This shaft joins motor, brake, encoder and gear input in a crawler's drive. Positions run from the rear face of the front bearing, plus toward the gear. Front bearing, 17 bore: 0 to +10. Lip seal for a 17 mm shaft: +11 to +18. Gear input hub, 14 bore with a 5 mm keyway: +19 to +39.2, to be held endwise from its open end. Motor rotor ring, 40 bore: −5 to −27, bonded on. Rear bearing, 15 bore, free to float in its housing: −40 to −49. Brake hub, 10 bore with a 3 mm keyway: −56 to −70. Encoder hub, 8 bore: −92.5 to −110. Everything behind the rear bearing is threaded on from that end. Peak torque is 2.1 N m at up to 2,600 rpm, and the seal runs in grease. 180 a year.

The bores step down from the rotor to both ends, so one solid shaft turned from bar takes every part from its own side. It is 148.7 mm long, in C45, which can be hardened where the seal runs.

A 44 mm collar, 3 thick, stops the rotor ring, and a 21 mm shoulder in front of it locates the front bearing. Both bearing journals are ground in one setting, to keep the rotor central in its air gap.

The gear hub seats against the step at +19. The shaft ends 0.5 mm inside the hub's face, so a washer under an M5 end screw clamps the hub and not the shaft.

Torque is no trouble. At the brake, a 10 mm seat less its 1.8 mm keyway, taken as 8.2 round, sees 16 × 2,100 / (π × 8.2³) = 19 MPa. The tightest spot is at the gear end, where 1.5 mm is left between the keyway's floor and the M5 thread.

The model, in FreeCAD:

```python
"""Rotor shaft. z runs toward the gear; the rear face of the front bearing, from which the brief counts, lies at z = -85."""

import math
import FreeCAD as App
import Part
from FreeCAD import Vector

PITCH = {3: 0.5, 4: 0.7, 5: 0.8, 6: 1, 8: 1.25, 16: 1.5, 20: 1.5, 25: 1.5}
DRILL_POINT = 140
BEARING_GRIP = 0.01  # k5 journals
ROLLER_B = 13  # width
GEAR_W = 14  # circular spline width
GEAR_L = 44  # length over all
GEAR_P = 6.2  # how far the input hub stands above the circular spline
GEAR_SHAFT = 14  # motor shaft bore, H7
WAVE_B = 5  # width
WAVE_L = 16  # length over the round ends
ROTOR_B = 3  # width
ROTOR_L = 10  # length over the round ends
ROLLER_TOP = -1
ROLLER_LOW = ROLLER_TOP - ROLLER_B
NUT_T = 7
NUT_END = ROLLER_LOW - NUT_T
CUP_Z = NUT_END - 1
WAVE_END, WAVE_SCREW_DEEP = CUP_Z - GEAR_L, 11
MOTOR_Z = WAVE_END + GEAR_P
SPLINE_Z = MOTOR_Z + GEAR_W
SHAFT_TOP = SPLINE_Z - 0.5  # short of the wave generator's face, so that the end screw clamps it
SHIELD_END = -136
FRONT_BEARING, REAR_BEARING = (17, 35, 10), (15, 32, 9)  # 6003 and 6002: bore, outside, width
FRONT_BEARING_Z = -85
REAR_BEARING_Z = -134
STACK_TOP = -92
STACK_L = 18
ROTOR_BORE = 40
BRAKE_L = 37
BRAKE_BORE = 10
BRAKE_END = SHIELD_END - BRAKE_L
ENCODER_BORE = 8
SHAFT_END = -195
WAVE_KEY, BRAKE_KEY = (WAVE_B, WAVE_L, 3, -56), (ROTOR_B, ROTOR_L, 1.8, -148)  # DIN 6885: width, length, depth in the shaft, middle


def turned(points):
    """A solid turned about z from its half section."""
    face = Part.Face(Part.makePolygon([*points, points[0]]))
    return face.revolve(Vector(0, 0, 0), Vector(0, 0, 1), 360)


def section(corners):
    """Half of a turned piece as (radius, z); a corner's third number is its chamfer."""
    points = []
    for before, corner, after in zip([corners[-1], *corners], corners, [*corners[1:], corners[0]]):
        here = Vector(corner[0], 0, corner[1])
        if len(corner) > 2:
            for p in (before, after):
                way = Vector(p[0], 0, p[1]) - here
                way.normalize()
                points.append(here + way * corner[2])
        else:
            points.append(here)
    return points


def key_slot(width, length, deep, middle, d):
    """Round-ended keyway in the +x side of a shaft of diameter d."""
    x, r = d / 2 - deep, width / 2
    low, high = middle - length / 2 + r, middle + length / 2 - r
    wire = Part.Wire([
        Part.LineSegment(Vector(x, r, low), Vector(x, r, high)).toShape(),
        Part.Arc(Vector(x, r, high), Vector(x, 0, high + r), Vector(x, -r, high)).toShape(),
        Part.LineSegment(Vector(x, -r, high), Vector(x, -r, low)).toShape(),
        Part.Arc(Vector(x, -r, low), Vector(x, 0, low - r), Vector(x, r, low)).toShape(),
    ])
    return Part.Face(wire).extrude(Vector(deep, 0, 0))


def tap(top, m, depth):
    """Blind thread down from z = top, drilled three pitches deeper."""
    core, drilled = (m - PITCH[m]) / 2, depth + 3 * PITCH[m]
    point = core / math.tan(math.radians(DRILL_POINT / 2))
    return turned([Vector(r, 0, top + z) for r, z in ((0, 0), (m / 2, 0), (m / 2, -depth), (core, -depth), (core, -drilled), (0, -drilled - point))])


def make_rotor_shaft():
    front, rear, rotor = (FRONT_BEARING[0] + BEARING_GRIP) / 2, (REAR_BEARING[0] + BEARING_GRIP) / 2, (ROTOR_BORE - 0.03) / 2
    wave, brake, encoder = ((d - 0.02) / 2 for d in (GEAR_SHAFT, BRAKE_BORE, ENCODER_BORE))
    top, shoulder, rotor_end = SHAFT_TOP, REAR_BEARING_Z + REAR_BEARING[2], STACK_TOP - STACK_L - 2
    shaft = turned(section([(0, top), (wave, top, 0.5), (wave, WAVE_END), (front, WAVE_END, 0.5), (front, FRONT_BEARING_Z), (10.5, FRONT_BEARING_Z), (10.5, FRONT_BEARING_Z - 2), (22, FRONT_BEARING_Z - 2, 0.3),
                            (22, STACK_TOP + 2), (rotor, STACK_TOP + 2), (rotor, rotor_end, 0.8), (9.5, rotor_end), (9.5, shoulder), (rear, shoulder), (rear, REAR_BEARING_Z, 0.5),
                            (brake, REAR_BEARING_Z), (brake, BRAKE_END + 14, 0.5), (encoder, BRAKE_END + 14), (encoder, SHAFT_END, 0.5), (0, SHAFT_END)]))
    for key, d in ((WAVE_KEY, GEAR_SHAFT), (BRAKE_KEY, BRAKE_BORE)):
        shaft = shaft.cut(key_slot(*key, d))
    return shaft.cut(tap(top, 5, WAVE_SCREW_DEEP))


result = make_rotor_shaft()
Part.show(result)
```
